Two hinges in a drone's sensor boom need plain bearings, two to a hinge, all the same. Each presses into an 8.0 mm reamed bore in nylon, at least 6.5 mm deep, and runs on a ground 5.95 mm titanium pin. The nylon round the bore is at least 24 mm across.

A spring holds each hinge together endwise with 90 N. At one end the moving cheek stands 1.5 mm from the nylon and touches only outside a 16 mm circle; at the other the pin's 9.95 mm shoulder bears instead. We want about 0.25 N m of friction per hinge, to damp the swing. The worst radial load is about 180 N a bush, when the boom meets its stops. There is a magnetometer on the boom, so nothing magnetic, and no grease, because of the dust. 240 a year.

The bush has two jobs, bearing and brake, so it gets a wide flange. At 22 mm across it stays inside the 24 mm nylon and gives the cheek a ring with a mean radius near 9 mm. Assuming a friction coefficient of 0.2, that ring gives 90 x 0.2 x 9 = 0.16 N m. The pin's shoulder at the other end, at about 4 mm, adds 0.07 N m, so a hinge comes close to the 0.25 asked.

Acetal runs dry on titanium and is non-magnetic. The sleeve is 6 mm long: 180 N over 6 x 6 mm is 5 MPa, which is light for it.

The seat is 8.08 mm, a press fit in 8.0 mm. Pressing closes the 6.05 mm bore to about 6.0 mm, leaving 0.05 mm on the pin. Those fits call for turning, with seat, bore and flange shoulder cut in one chucking so that they run true. A 0.3 x 0.5 mm chamfer starts it into the nylon.

The part in CadQuery (millimetres):

```python
"""Bush."""

import cadquery as cq

BUSH_SEAT = 8.08
BUSH_L = 6
BUSH_FLANGE = 22
BUSH_FLANGE_T = 1.5
BUSH_BORE = 6.05

r = BUSH_SEAT / 2

result = (
    cq.Workplane("XZ")
    .polyline([
        (BUSH_BORE / 2, -BUSH_L),
        (r - 0.3, -BUSH_L),
        (r, 0.5 - BUSH_L),
        (r, 0),
        (BUSH_FLANGE / 2, 0),
        (BUSH_FLANGE / 2, BUSH_FLANGE_T - 0.6),
        (BUSH_FLANGE / 2 - 0.6, BUSH_FLANGE_T),
        (BUSH_BORE / 2 + 0.3, BUSH_FLANGE_T),
        (BUSH_BORE / 2, BUSH_FLANGE_T - 0.3),
    ])
    .close()
    .revolve(360, (0, 0, 0), (0, 1, 0))
)
```
